We need the ears for a toy mouse that rolls over and over on the floor while a cat bites at it. There are two per toy, so 200,000 a year, and I would like one mould to serve both sides.

Take the roll axis as datum, with y sideways and z up. Each ear comes up from inside through an upright slot, from y = 5.2 to 20. The slot is 3.2 mm wide at the bottom and 2.8 at the skin, which lies 26 mm from the axis. Around its lower end is a flat seat at z = 10.5, facing down. When the toy is closed, a fixed rest comes up to z = 9.0 at y = 16.5. The inside of the skin is 22.5 mm from the axis 1 mm ahead of the slot.

The floor passes 31 mm from the axis as the toy rolls, and the ear must not drag on it. It must not come out through the slot.

Teeth and a rolling body both call for something soft, so the ear is moulded in TPE. It gives when bitten and can be pushed through a close slot. At 3 mm thick it is lightly squeezed where the slot narrows to 2.8.

A flange at the foot keeps it from being pulled out. The flange is 1.5 mm thick, which fills the space between the seat and the rest, and stands out 1.2 mm in front and behind. It also runs 1.2 mm past the ear's inner end. At the outer end it stops 1.2 mm short, because a corner at y = 21.2 would lie 23.7 mm from the axis, in the skin's own wall.

The rounded top reaches about 30 mm from the axis: some 4 mm proud of the skin, and 1 mm clear of the floor. Its free edges have a 1 mm radius. The ear is the same front and back, so turned half round it fits the other side.

CAD program (CadQuery, mm):

```python
"""Ear."""

import cadquery as cq

EAR_T = 3
EAR_EDGE = 1
EAR_OUTLINE = [(5.2, 23), (6.4, 26.4), (9.5, 27.5), (15, 25.6), (18.6, 22), (20, 16.5)]  # (y, z)
EAR_Y0, EAR_Y1 = EAR_OUTLINE[0][0], EAR_OUTLINE[-1][0]
EAR_SEAT_Z = 10.5
EAR_FLANGE = 1.2
EAR_FLANGE_T = 1.5


def make_ear():
    """Its x and y are the body's y and z; it serves both sides."""
    ear = (
        cq.Workplane("XY")
        .spline(EAR_OUTLINE, tangents=[(0, 1), (0, -1)], scale=False)
        .lineTo(EAR_Y1, EAR_SEAT_Z)
        .lineTo(EAR_Y0, EAR_SEAT_Z)
        .close()
        .extrude(EAR_T / 2, both=True)
        .faces("|Z")
        .edges("not <Y")
        .fillet(EAR_EDGE)
    )
    flange = (
        cq.Workplane("XY")
        .box(EAR_Y1 - EAR_Y0, EAR_FLANGE_T, EAR_T + 2 * EAR_FLANGE, centered=(False, False, True))
        .translate((EAR_Y0 - EAR_FLANGE, EAR_SEAT_Z - EAR_FLANGE_T, 0))
    )
    return ear.union(flange)


result = make_ear()
```
